An upright plate, 136 mm wide and 160 mm high, is welded across the end of a gripper jaw's flat tongue, and a cylinder rod pushes it with 4,710 N at 121 mm above its lower edge. Two of these ribs stiffen that corner, one on each side of the 120 mm wide tongue, whose top lies 17 mm above the same edge. When the jaw shuts, the side plates of a fixed beam, which begin 42 mm above that edge, come straight at the ribs and stop 46 mm from the upright plate.

The space beside the tongue sets the thickness: (136 − 120) / 2 = 8 mm. So the rib is 8 mm S355, laser cut, welded to the tongue's edge and to the upright plate.

It reaches 42 mm along the tongue. At the height where the beam begins it has narrowed to 35 mm, which keeps 11 mm from the beam when the jaw is shut. The foot is full length up to 17 mm, level with the tongue's top, so the whole edge can be welded.

From there the rib tapers to a 3 mm nose at the plate's full height of 160 mm. The bending falls off toward the rod in the same way, and with the plate as a flange the stress stays around 40 MPa. The blunt nose avoids a feather edge that would burn away in welding. The cut edges are tumbled before welding and painting.

CAD program (build123d, mm):

```python
"""End gusset. x runs along the tongue from the upright plate's face, y up from that plate's lower edge."""

from build123d import *

WEB_T = 8
BEAM_Z = 162  # the fixed beam's underside, 42 above END_Z, the upright plate's lower edge
GUIDE_H = 28
SOLE_Z = BEAM_Z - GUIDE_H
END_Z = 120
END_H = 160
SPINE_T = 20
SEAT_T = 17
SPINE_Z = SOLE_Z - SEAT_T
END_GUSSET_L, END_GUSSET_NOSE = 42, 3
END_GUSSET_OUTLINE = [(0, 0), (END_GUSSET_L, 0), (END_GUSSET_L, SPINE_Z + SPINE_T - END_Z), (END_GUSSET_NOSE, END_H), (0, END_H)]
outline = END_GUSSET_OUTLINE

with BuildPart() as gusset:
    with BuildSketch():
        Polygon(*outline, align=None)
    extrude(amount=WEB_T / 2, both=True)

result = gusset.part
```
